- Air block for one station of a valve row. Stations are 25 mm apart along x. Datum: joining face x = 0, wiring end y = 0, valve face z = 0.
- Valve: five 18 × 7 mm slots at x 12.5, from y 31.7 at 10.3 pitch (exhaust, B, supply, A, exhaust). M4 at (8, 22.7) and (17, 95.5), 8 mm of thread. Pilots at y 80.8 and 88.7. It needs z below 10 free where y < 8.
- Supply, exhausts and pilots continue into the next station, parted by a 1.0 × 2.25 mm rubber section. Two M6 rods, at y 15, z 13.2 and y 99.8, z 29, have 7.8 mm shanks.
- Port end y = 119: cartridges at z 15 (A) and 43 (B) need bores 17 across to 11.7 deep, then 15 across to 17 deep. A 1.8 mm wire staple locks them at y 109.7, legs 15.4 apart.
- Wiring duct: two 9 mm hooks, outer faces z 12.6 and 54.9, barbs outward at y 3.8. Between them it has a recess for a key, 12.2 mm wide, from z 18.4 to 47.1, 1.7 deep.
- Underside z = 58: Rc1/4 ports for B and A at x 12.5, y 42 and 87.5, left blind.
- 1.0 MPa, proof 1.5; outputs at least 32 mm². 50,000 a year.

Air has to cross the block in three directions, and 50,000 a year pays for a die, so I die-cast it in A380. The die opens along the stack and four slides form the other sides. Galleries taper from both faces to the middle, and pockets core out the heavy places.

Passage A is cast oblong on the joining side. Passage B, along the back, would taper to a thin blade of a core, so it is drilled out to 6.8 mm, or 36 mm².

The seal's groove is 1.8 mm deep, so the 2.25 mm rubber is squeezed 20% before metal meets metal. The rod holes are 8 mm and lie outside it.

Seats, threads and the staple's 2.5 mm holes are machined. The cast mouths end 7 mm in, short of the staple, so its drill crosses the seats mostly in solid metal. A recess sinks the staple's bow below the valve face, with a notch for a screwdriver.

At the wiring end, a key locates the duct and two bridges catch its hooks. Resin sealing closes the casting's pores.

The part in build123d (millimetres):

```python
"""Body, standing on its valve face: its underside is the top here, at z = 58."""

from functools import cache
from math import radians, tan
from build123d import *

W, L, H = 25, 119, 58
MID = W / 2
STEP_Y, STEP_Z = 8.5, 10.5
STOCK = 0.4  # cast on the four milled faces
ROD_D, ROD_BOSS, RODS = 8, 6.3, [(15, 13.2), (99.8, 29)]  # for the manifold's two tie rods
BLIND_Y, BLIND_D, BLIND_MOUTH, BLIND_BOSS, BLIND_DEPTH = (42, 87.5), 11.4, 15, 10, 10
POCKET_W, POCKETS = 15, [(18, BLIND_Y[0], 14), (*BLIND_Y, 10), (BLIND_Y[1], 116.5, 10)]  # y0, y1, depth
WELL, WELL_DEPTH = (48, 57, 6, 10.6), 11  # sunk from the middle pocket's floor, beside passage B
PORT_Z, PORT_BOSSES = (15, 43), [(13, 104.5), (10, 93)]  # ports A and B; radius and inner end of the two steps of their bosses
BRIDGE_Y, BRIDGE_Z, HOOK_SLOT = 3.5, (12.5, 55), (10, 4)  # the duct hooks behind two bridges
KEY_W, KEY_H, KEY_Z = 12, 1.5, (18.5, 47)  # key that locates the duct
MOUTH_D, MOUTH_DEPTH, SEAT_D, SEAT_DEPTH, SEAT_LEAD, LEAD_ANGLE = 17, 11.7, 15, 17, 0.8, 30  # cartridge seats
MOUTH_CORED = 7  # the mouth's core ends short of the clip, whose holes are drilled mostly in full metal
PASSAGES = [(6.3, 12.7, PORT_Z[0] - 5.2, PORT_Z[0] + 5.2, 3.1), (13.1, 18.9, 38.2, 45.5, 2.8)]
B_AT, B_D, B_END = (16.3, 42.2), 6.8, 43  # passage B is drilled out to its full section
CHAMBERS = [(10, 3.5), (12.5, 7.5)]  # diameter and depth; they lead the passages, which lie off centre, into their fittings
SLOT_L, SLOT_W, SLOT_Y = 18, 7, [BLIND_Y[0] + 10.3 * k for k in range(-1, 4)]  # air slots of the valve face: R2, B, P, A, R1
SLOT_RISES = [(17.9, 2.2), (45, 1.3), (14.6, 2.2), (18, 2.2), (8, 1.5)]  # top and draft of each
RISER_X, RISER_Z = 14, 20  # the back end of slot R1 rises on beside passage A
SCREWS, SCREW_D, SCREW_PITCH, SCREW_SINK = [(8, 22.7), (W - 8, 95.5)], 4, 0.7, 4.6  # M4 for the valve
SCREW_DRILL, THREAD_DEPTH, TAP_DEPTH, DRILL_DEPTH = SCREW_D - SCREW_PITCH, 8, 10, 12  # full thread, the tap's tip, the drill's point
PILOT_Y, PILOT_D, PILOT_DEPTH = (80.8, 88.7), 2.5, 6  # pilot supply and exhaust of the valve face
LEG_HOLE, LEG_X, LEG_Y, NICK_D, NICK_DEPTH = 2.5, 7.95, 109.5, 3, 4.5
BOW_POCKET, BOW_DEPTH, BOW_PRY = (19.6, 3.8), 4.7, (5, 7)  # takes the clip's bow, with a notch for a screwdriver
PORT_POCKET, PORT_POCKET_DEPTH = (MID - 5, MID + 5, 25.7, 32.3), 12.5  # between the ports
GROOVE_W = 1.8
GROOVE_DEPTH = 1.8
GROOVE_DRAFT = 5
GASKET_R = 1.5
TRACKS = [
    [(15.5, 19.2), (25, 19.2), (25, 14.5), (30, 14.5), (30, 11), (70, 11), (70, 17), (76.5, 17), (76.5, 2.5), (93, 2.5), (93, 55.3), (15.5, 55.3)],
    [(25, 14.5), (30, 14.5), (30, 11), (41.3, 11), (41.3, 43.5), (25, 43.5)],
    [(41.3, 11), (57.3, 11), (57.3, 48.5), (41.3, 48.5)],
    [(57.3, 11), (70, 11), (70, 17), (81.3, 17), (81.3, 43.5), (57.3, 43.5)],
    [(76.5, 2.5), (84.5, 2.5), (84.5, 17), (76.5, 17)],
    [(15.5, 19.2), (25, 19.2), (25, 43.5), (41.3, 43.5), (41.3, 48.5), (57.3, 48.5), (57.3, 43.5), (81.3, 43.5), (81.3, 17), (84.5, 17), (84.5, 2.5), (93, 2.5),
     (93, 55.3), (15.5, 55.3)],
]
GALLERIES = [(27.4, 37, 16.9, 36.3), (47, 54.8, 13.6, 33.9), (59.8, 78.7, 25.3, 34.4), (17.3, 23.2, 21, 36.8), (86.3, 91.2, 4.3, 8.3), (78.3, 82.7, 4.3, 8.3)]
RECESSES = [
    (26.8, 38, 16.3, 36.9, 1.8), (44.3, 55.5, 13, 34.5, 1.8), (59.1, 79.5, 24.5, 35, 1.8), (26.8, 39.5, 38.2, 41.7, 1.3), (43.1, 55.5, 35.8, 46.7, 1.6),
    (59.1, 79.5, 36.6, 41.7, 10), (59.1, 79.5, 18.8, 23.2, 1.3), (83.1, 91.2, 18.8, 45.3, 4.7), (31, 68.7, 3, 9, 1), (106.5, 109.5, -2, 4, 0.6),
    (15.8, 19, -2, 4, 0.3),
]
PORT_END_RECESSES = [(96, 116.7, 39, 55.7, 1.6), (96, 107.5, 36, 46.5, 3.5), (106.5, 116.7, 17, 41, 0.6), (106.5, 108.7, 17, 41, 1.6), (96, 116.7, 5.3, 19, 1.6),
                     (96, 107.5, 7, 22, 3.5)]
ROD_POCKET, ROD_POCKET_DEPTH, EJECTOR_PAD = (15, 23, 2.7, 17.3), 4, (37.5, 47.6)
CHANNEL_DEPTH, RELIEF_DEPTH = 1.3, 0.3
PILOT_CHANNEL = [(17.3, 21), (23.2, 21), (23.2, 45.3), (35, 45.3), (35, 50.3, 2.5), (63.5, 50.3, 3), (63.5, 45.3), (83.1, 45.3), (83.1, 18.8), (86.3, 18.8),
                 (86.3, 4.3), (91.2, 4.3), (91.2, 48), (86, 48, 2.5), (86, 53.5), (17.3, 53.5)]
RELIEF = [(2, 13), (8.7, 13), (8.7, 19.5, 4.5), (13.4, 19.5, 0.15), (13.4, 56), (8, 56), (8, 50, 4), (2, 50)]
BACK_POCKETS = [
    (11, 19, 2.3, 7.3, 15), (17.3, 23.2, 33, 41.7, 20), (27.4, 37, 33, 41.7, 20), (43.1, 55.5, 36, 46.7, 2), (59.1, 79.5, 36.6, 41.7, 2.8),
    (59.8, 79.5, 20.3, 29, 10), (68.5, 79.5, 18.8, 29, 10.2), (83.1, 91.2, 19.8, 35.5, 11.4), (79, 82.7, 10.3, 15.2, 10), (86.3, 91.2, 10.3, 22, 9),
    (95, 99.5, 14.5, 22.8, 5.5), (95, 99.5, 35.2, 45.5, 2.8), (99.7, 105.5, 2.3, 5.5, 10),
]
END_POCKET, END_POCKET_DEPTH = [(2.5, 17.5), (9.7, 17.5), (13.4, 20.5), (13.4, 55.7), (9.2, 55.7), (9.2, 50), (2.5, 50)], 21
VALVE_POCKETS = [(12, 22.5, 20.5, 25, 17), (5.5, 12.5, 93.5, 99.7, 7.5)]
MIDDLE, JOINING = Plane.YZ.offset(MID), Plane.YZ.offset(-STOCK)


def outline(corners, r=1):
    """A polygon with round corners; a third number is that corner's own radius."""
    with BuildSketch() as s:
        Polygon(*[c[:2] for c in corners], align=None)
        for u, v, radius in ((*c, r)[:3] for c in corners):
            if radius:
                fillet(s.vertices().sort_by_distance((u, v, 0))[0], radius)
    return s.sketch


def window(u0, u1, v0, v1, r=1, bosses=(), boss_r=0):
    """A rectangle with round corners that keeps clear of round bosses."""
    with BuildSketch() as s:
        with Locations((u0, v0)):
            Rectangle(u1 - u0, v1 - v0, align=Align.MIN)
        for at in bosses:
            with Locations(at):
                Circle(boss_r, mode=Mode.SUBTRACT)
        if r:
            fillet(s.vertices(), r)
    return s.sketch


def disc(at, d):
    return Pos(at) * Face(Wire.make_circle(d / 2))


def core(plane, sketch, depth, angle, r=0):
    """A sketch sunk from a plane with draft, and with radius r at its floor."""
    with BuildPart() as p:
        extrude(sketch, amount=depth, dir=(0, 0, 1))
        if angle:
            draft(p.faces().sort_by(Axis.Z)[1:-1], Plane.XY, angle)
        if r:
            fillet(p.faces().sort_by(Axis.Z)[-1].edges(), r)
    return plane * p.part


def across(width, centre=MID):
    """From and to of a centred width."""
    return centre - width / 2, centre + width / 2


def down_from(z):
    """A plane that looks down, sketched in y and x."""
    return Plane((0, 0, z), x_dir=(0, 1, 0), z_dir=(0, 0, -1))


def along_from(y):
    """A plane that looks toward the ports, sketched in z and x."""
    return Plane((0, y, 0), x_dir=(0, 0, 1), z_dir=(0, 1, 0))


def track(width):
    """The gasket's network as a face of that width."""
    outer, *zones = [outline(corners, GASKET_R).face().outer_wire() for corners in TRACKS]
    return Face(outer.offset_2d(width / 2), [zone.offset_2d(-width / 2) for zone in zones])


def port_bosses():
    return [core(Plane.XZ.offset(-L), disc((MID, z), 2 * r), L - y, 0) for z in PORT_Z for r, y in PORT_BOSSES]


def gallery_cores():
    """Galleries and tie-rod holes, drafted from the joining face to the middle."""
    sections = [window(*g, 1.2) for g in GALLERIES] + [disc(at, ROD_D - 0.6) for at in RODS]
    return [core(JOINING, section, MID + STOCK, 1.7) for section in sections]


@cache
def joining_cores():
    """Recesses, pilot channel and gasket groove of the joining face."""
    return [
        *gallery_cores(),
        *[core(JOINING, window(*w, 0.8), depth + STOCK, 3, 0.5) for *w, depth in RECESSES],
        *[core(JOINING, window(*w, 0.8), depth + STOCK, 3, 0.5).cut(*port_bosses()) for *w, depth in PORT_END_RECESSES],
        core(JOINING, outline(PILOT_CHANNEL), CHANNEL_DEPTH + STOCK, 3, 0.5),
        core(JOINING, outline(RELIEF, 0.8), RELIEF_DEPTH + STOCK, 3),
        core(JOINING, window(*ROD_POCKET, 0.8, RODS[:1], ROD_BOSS), ROD_POCKET_DEPTH + STOCK, 3, 0.4),
        core(JOINING, disc(EJECTOR_PAD, 3.4), 0.2 + STOCK, 3),
        core(JOINING, track(GROOVE_W), GROOVE_DEPTH + STOCK, GROOVE_DRAFT, 0.3),
    ]


@cache
def back_cores():
    """The other half of the galleries, and the pockets of the back."""
    pockets = [core(JOINING, window(*w, 1.5), depth + STOCK, 2, 0.6) for *w, depth in BACK_POCKETS]
    pockets += [core(JOINING, outline(END_POCKET, 1.3), END_POCKET_DEPTH + STOCK, 1.7, 0.5), core(JOINING, outline(PILOT_CHANNEL), 2 + STOCK, 3, 0.5)]
    return [c.mirror(MIDDLE) for c in gallery_cores() + pockets]


@cache
def underside_cores():
    """Three pockets, a well, two nicks, two blind ports and the slot for the duct's upper hook."""
    face, bosses = down_from(H + STOCK), [(y, MID) for y in BLIND_Y]
    near, middle, far = [core(face, window(y0, y1, *across(POCKET_W), 1.2, bosses, BLIND_BOSS), depth + STOCK, 2, 0.5) for y0, y1, depth in POCKETS]
    well = core(down_from(H - POCKETS[1][2]), window(*WELL, 1, bosses[:1], BLIND_BOSS + 1), WELL_DEPTH, 2, 0.5)
    nicks = [core(face, disc((LEG_Y, x), NICK_D), NICK_DEPTH + STOCK, 2) for x in across(2 * LEG_X)]
    ports = [core(face, disc(at, BLIND_D), BLIND_DEPTH + STOCK, 3, 1) for at in bosses]
    mouths = [core(face, disc(at, BLIND_MOUTH + 2 * STOCK), 2.2 + STOCK, 45) for at in bosses]
    slot = core(face, window(BRIDGE_Y, BRIDGE_Y + HOOK_SLOT[1], *across(HOOK_SLOT[0]), 0.6), 6 + STOCK, 2)
    return [near, middle, well, far.cut(*port_bosses()), *nicks, *mouths, *ports, slot]


@cache
def valve_cores():
    """Air slots up to their galleries and passages, screw leads, pockets, the slot for the lower hook, and the step under the duct."""
    face = Plane.XY.offset(-STOCK)
    (x0, x1), (x2, x3), (y0, y1), y2 = across(BOW_POCKET[0]), across(BOW_PRY[0]), across(BOW_POCKET[1], LEG_Y), LEG_Y + BOW_PRY[1]
    bow = outline([(x0, y0), (x1, y0), (x1, y1), (x3, y1), (x3, y2), (x2, y2), (x2, y1), (x0, y1)])
    return [
        *[core(face, window(*across(SLOT_L), *across(SLOT_W, y), 1.5), top + STOCK, angle) for y, (top, angle) in zip(SLOT_Y, SLOT_RISES)],
        core(face, window(RISER_X, MID + SLOT_L / 2, *across(SLOT_W, SLOT_Y[4]), 1.5), RISER_Z + STOCK, SLOT_RISES[4][1]),
        *[core(face, disc(at, SCREW_DRILL - 0.2), THREAD_DEPTH + 1, 2) for at in SCREWS],
        *[core(face, window(*w, 1.3), depth + STOCK, 2.2, 0.5) for *w, depth in VALVE_POCKETS],
        core(face, bow, BOW_DEPTH + STOCK, 3, 0.3),
        core(Plane.XY.offset(STEP_Z), window(*across(HOOK_SLOT[0]), BRIDGE_Y, BRIDGE_Y + HOOK_SLOT[1], 0.6), 5, 2),
        core(JOINING, outline([(0, -STOCK), (STEP_Y + 0.2, -STOCK), (STEP_Y - 0.2, STEP_Z, 0.5), (0, STEP_Z)], 0), W + 2 * STOCK, 0),
    ]


@cache
def port_cores():
    """Both cartridge seats, undersize, the chambers behind them, the passages to slots A and B, and the pocket between the ports."""
    face, step, floor = [Plane.XZ.offset(depth - L) for depth in (0, MOUTH_CORED, SEAT_DEPTH - STOCK)]
    mouths = [core(face, disc((MID, z), MOUTH_D - 0.6), MOUTH_CORED, 2) for z in PORT_Z]
    seats = [core(step, disc((MID, z), SEAT_D - 0.6), SEAT_DEPTH - STOCK - MOUTH_CORED, 1.5) for z in PORT_Z]
    chambers = [core(floor, disc((MID, z), d), depth, 3, 1) for z, (d, depth) in zip(PORT_Z, CHAMBERS)]
    passages = [core(floor, window(*section), floor.origin.Y - y, 1) for section, y in zip(PASSAGES, (SLOT_Y[3], B_END))]
    return [*mouths, *seats, *chambers, *passages, core(face, window(*PORT_POCKET, 1.5), PORT_POCKET_DEPTH, 3, 0.6)]


@cache
def duct_end_cores():
    """Mouths under the two bridges, and a lead-in for the upper hook."""
    low, high = BRIDGE_Z
    mouths = [core(along_from(0), window(z, z + 2.5, *across(HOOK_SLOT[0]), 0.5), BRIDGE_Y + 1, 1) for z in (low, high - 2.5)]
    lead_in = outline([(0, high - 1), (1.5, high - 1), (1.5, high - 0.1), (0, high + 1.5)], 0)
    return [*mouths, core(MIDDLE.offset(-KEY_W / 2), lead_in, KEY_W, 0)]


def duct_key(play=0):
    return core(Plane.XZ, window(*across(KEY_W + 2 * play), KEY_Z[0] - play, KEY_Z[1] + play), KEY_H + 2 * play, 3)


with BuildPart() as p:
    Box(W, L, H, align=Align.MIN)
    add(duct_key())
    for cores in joining_cores, back_cores, underside_cores, valve_cores, port_cores, duct_end_cores:
        add(cores(), mode=Mode.SUBTRACT)
    # machined: tie-rod holes, holes for the clip, cartridge seats, passage B, valve screws, pilot holes
    with Locations(Plane.YZ.offset(W)), Locations(*RODS):
        Hole(ROD_D / 2)
    with Locations(*[(x, LEG_Y, H) for x in across(2 * LEG_X)]):
        Hole(LEG_HOLE / 2)
    seat, mouth, flare = SEAT_D / 2, MOUTH_D / 2, SEAT_LEAD * tan(radians(LEAD_ANGLE))
    for z in PORT_Z:
        with BuildSketch(Plane((MID, L, z))):
            Polygon((0, 0), (0, -SEAT_DEPTH), (seat, -SEAT_DEPTH), (seat, -MOUTH_DEPTH - SEAT_LEAD), (seat + flare, -MOUTH_DEPTH),
                    (mouth, -MOUTH_DEPTH), (mouth, -SEAT_LEAD), (mouth + flare, 0), align=None)
        revolve(axis=Axis((MID, L, z), (0, 1, 0)), mode=Mode.SUBTRACT)
    with Locations(Location((B_AT[0], L, B_AT[1]), (-90, 0, 0))):
        Hole(B_D / 2, L - B_END)
    with Locations(*[Location((x, y, 0), (180, 0, 0)) for x, y in SCREWS]):
        Hole(SCREW_DRILL / 2, DRILL_DEPTH)
        CounterSinkHole(SCREW_D / 2, SCREW_SINK / 2, TAP_DEPTH, 90)
    with Locations(*[(MID, y, 0) for y in PILOT_Y]):
        Hole(PILOT_D / 2, PILOT_DEPTH)

result = p.part
```
